- Base and inner pole of a permanent-magnet holding brake in a motor's front shield. Datum: the shield's inner face; the armature closes at 30 mm.
- Shield: six M4 screws on a 114 mm circle. Its 62 mm bearing seat opens here; the bearing's outer ring, with its shim, lies 1.5 mm below the face and must be clamped.
- Ring magnet, 105 × 83 × 2.5 mm, lies flat on this part at 7 mm. A spacer of 66.25 mm bore centres on it.
- Six M3 countersunk screws on a 75 mm circle, midway between the M4 screws, come through from the shield side and hold the outer pole.
- A 43.9 mm hub turns inside; a coil of 66.4 mm bore sits outside.
- The outer pole's face, at 30 mm, must touch first.
- 3,000 N pull, 39 Nm. Housing bore 124 mm. 1,200 a year.

This piece is magnetic circuit, bracket and bearing clamp in one, so it is turned from a bar of S235, which carries flux well and costs little. A 61.94 mm pilot, 1.5 mm long, enters the bearing seat and presses on the shim. The 123 mm flange is 7 mm thick and takes both screw circles, with the M3 heads sunk flush so that it lies flat on the shield.

The pole itself is a 66 mm tube with a 46 mm bore, which clears the turning hub by 1 mm. At the face the bore opens to 52 mm over about 1.5 mm. That narrows the iron from 1,760 to about 1,300 mm², and the gathered flux pulls harder. The face is hardened, then ground with the outer pole screwed on, 0.03 mm below it. Bearing clamp load can dish the flange slightly, and the step keeps the outer pole in contact.

CAD program (FreeCAD, mm):

```python
"""Brake inner pole. Its pilot enters the bearing seat and clamps the outer ring through a shim; its face is ground in one set-up with the outer pole's, a step below it."""

import math
import FreeCAD as App
import Part
from FreeCAD import Vector

LEAD_IN = 0.5
CLEAR = {2.5: 2.7, 3: 3.4, 4: 4.5, 5: 5.5}
FRONT_DEPTH = 26
FRONT_BEARING = (30, 40.3, 62, 16)
FRONT_BEARING_Z = 8
SHIM_T = 0.5
SHIM_Z = FRONT_BEARING_Z + FRONT_BEARING[3]
HUB_Z = SHIM_Z + SHIM_T
BRAKE_BORE = 46
BRAKE_FLANGE_D = 123
BRAKE_FLANGE_T = 7
BRAKE_L = 30
INNER_POLE_D = 66
INNER_FACE_BORE = 52
INNER_FACE_STEP = 1.5
POLE_STEP = 0.03  # +0.01/0: the outer pole stands proud, so it still bears when the bearing's clamp dishes the flange
BRAKE_CIRCLE = 114
BRAKE_ANGLE = 30
BRAKE_M = 4
POLE_CIRCLE, POLE_M, POLE_SINK_D = 75, 3, 6.9
SLIP = 0.03


def polar(r, angle):
    return r * math.cos(math.radians(angle)), r * math.sin(math.radians(angle))


def circle_of(d, count, first=0):
    return [polar(d / 2, first + k * 360 / count) for k in range(count)]


def contour(*corners):
    """The closed half section of a turned piece as (diameter, z), with its chamfers cut."""
    points = []
    for before, (d, z, *size), after in zip(corners[-1:] + corners[:-1], corners, corners[1:] + corners[:1]):
        for other in (before, after) if size else ():
            share = size[0] / math.hypot((other[0] - d) / 2, other[1] - z)
            points.append((d + (other[0] - d) * share, z + (other[1] - z) * share))
        if not size:
            points.append((d, z))
    return points


def half_section(points):
    corners = [Vector(d / 2, 0, z) for d, z in points]
    return Part.Face(Part.makePolygon(corners + corners[:1]))


BRAKE_SCREWS = circle_of(BRAKE_CIRCLE, 6, BRAKE_ANGLE)
POLE_SCREWS = circle_of(POLE_CIRCLE, 6)
PILOT_D, PILOT_L = FRONT_BEARING[2] - 2 * SLIP, FRONT_DEPTH - HUB_Z
INNER_POLE_L = BRAKE_L - POLE_STEP
INNER_POLE = contour((BRAKE_BORE, -PILOT_L, 2), (PILOT_D, -PILOT_L, 0.3), (PILOT_D, 0), (BRAKE_FLANGE_D, 0, LEAD_IN), (BRAKE_FLANGE_D, BRAKE_FLANGE_T, LEAD_IN),
                     (INNER_POLE_D, BRAKE_FLANGE_T), (INNER_POLE_D, INNER_POLE_L, 0.3), (INNER_FACE_BORE, INNER_POLE_L, 0.3),
                     (INNER_FACE_BORE, BRAKE_L - INNER_FACE_STEP), (BRAKE_BORE, BRAKE_L - INNER_FACE_STEP, 0.3))

pole = half_section(INNER_POLE).revolve(Vector(0, 0, 0), Vector(0, 0, 1), 360)
for x, y in BRAKE_SCREWS:
    pole = pole.cut(Part.makeCylinder(CLEAR[BRAKE_M] / 2, BRAKE_FLANGE_T + 2, Vector(x, y, -1)))
for x, y in POLE_SCREWS:
    pole = pole.cut(Part.makeCylinder(CLEAR[POLE_M] / 2, BRAKE_FLANGE_T + 2, Vector(x, y, -1)))
    # 90 degree countersink, open to the front
    pole = pole.cut(Part.makeCone(POLE_SINK_D / 2, CLEAR[POLE_M] / 2, (POLE_SINK_D - CLEAR[POLE_M]) / 2, Vector(x, y, 0)))

result = pole
Part.show(result)
```
